Two catches hold up a stack of lidded microplates, one at each end, and this is one of them: a lever on a 4 mm pin that a cam opens, a spring shuts and a returning plate pushes aside from below. From the pin's axis, with inward toward the plates: the lid's rim covers 4.9 to 6.1 mm inward and must rest 13.5 mm up; the plate's end passes 4.6 mm inward, and its flange leaves 3.6 mm of height under the rim; a spring 4.5 mm across pushes inward 7 mm up; the cam's axis lies 6.5 mm outward and 11 mm down, with its surface 3.5 mm from that axis at rest and 5.95 mm at its nose; and a stop meets the back of the tail. The slot for it is 30.6 mm wide, a 5 kg stack puts 24.5 N on each catch, liquids may drip on it, and 1,200 are needed a year.

The load lands inward of the pin, so it turns the tip inward and presses the tail on its stop: a heavier stack shuts the catch harder. The cam pushes that same tail to open it.

To enter the 3.6 mm gap the tip is only 0.3 mm thick and grows along a 40° ramp underneath; above the plate's end it is 1.6 mm thick. Over the 30 mm width, 24.5 N at the very tip gives less than 5 MPa.

A rising plate meets the ramp 4.6 mm inward and 11.9 mm up. Under a flat face its push would have a lever of only 4.6 mm about the pin. At 40° the face is also pushed outward, which adds 11.9 × tan 40° = 10 mm, so before friction the catch opens with about a third of the force.

The tip reaches 6.15 mm inward, under the whole rim. I mill the section from 303 stainless, which resists drips and wear on the thin edge, and ream the pivot 0.04 mm over its pin. A pocket 1.5 mm deep keeps the spring in place.

The model, in build123d:

```python
"""Dog."""

import math
from build123d import *

DOG_Y = 68.5
DOG_W = 30
DOG_RISE = 13.5
DOG_REACH, DOG_TIP, DOG_RAMP, DOG_FACE, DOG_BACK = 6.15, 0.3, 40, 3.3, 5
DOG_SPRING_Z = 7
DOG_SPRING_SEAT = 3.5
CAM_Y = 75
CAM_BASE_R = 3.5
TAIL_Y = CAM_Y - CAM_BASE_R - 0.1  # the back of a shut dog's tail
SLIP = 0.04
UP = (0, 0, 1)
FAR = (0, 1, 0)
REAR = (1, 0, 0)
CUT = Mode.SUBTRACT
HANGING = (Align.CENTER, Align.CENTER, Align.MAX)


def at(point, way=UP, x=None):
    """A place at a point, with its z along way."""
    return Location(Plane(point, x_dir=x or (FAR if abs(way[0]) else REAR), z_dir=way))


def deeper(places, depth):
    return [p * Pos(0, 0, -depth) for p in places]


def outline(points, mode=Mode.ADD):
    """A polygon in the open sketch; a third number rounds that corner."""
    face = Face(Wire.make_polygon([p[:2] for p in points]))
    for x, y, radius in (p for p in points if len(p) > 2):
        face = face.fillet_2d(radius, [face.vertices().sort_by_distance((x, y, 0))[0]])
    add(face if face.normal_at().Z > 0 else -face, mode=mode)


def drilled(places, d, depth, point=False, lead=0):
    """Holes from the places inward, with the drill's point and a lead-in if asked for."""
    with Locations(*places):
        Cylinder(d / 2, depth, align=HANGING, mode=CUT)
        if lead:
            Cone(d / 2, d / 2 + lead, lead, align=HANGING, mode=CUT)
    if point:
        with Locations(*deeper(places, depth)):
            Cone(0, d / 2, d / 2 / math.tan(math.radians(59)), align=HANGING, mode=CUT)


tail, root = TAIL_Y - DOG_Y, DOG_RISE - DOG_TIP - (DOG_REACH - DOG_FACE) * math.tan(math.radians(DOG_RAMP))
with BuildPart() as part:
    with BuildSketch(Plane.YZ):
        outline([(-DOG_REACH, DOG_RISE), (-DOG_REACH, DOG_RISE - DOG_TIP), (-DOG_FACE, root, 4.2), (-DOG_FACE, -2, 4), (0.5, -13.5, 0.8), (tail, -13.5, 0.8),
                 (tail, -3, 4.2), (DOG_BACK, 1.5, 6), (DOG_BACK, DOG_RISE)])
    extrude(amount=DOG_W / 2, both=True)
    drilled([at((DOG_W / 2, 0, 0), REAR)], 4 + SLIP, DOG_W, lead=0.3)
    drilled([at((0, DOG_BACK, DOG_SPRING_Z), FAR)], 5.5, DOG_BACK - DOG_SPRING_SEAT)

result = part.part
```
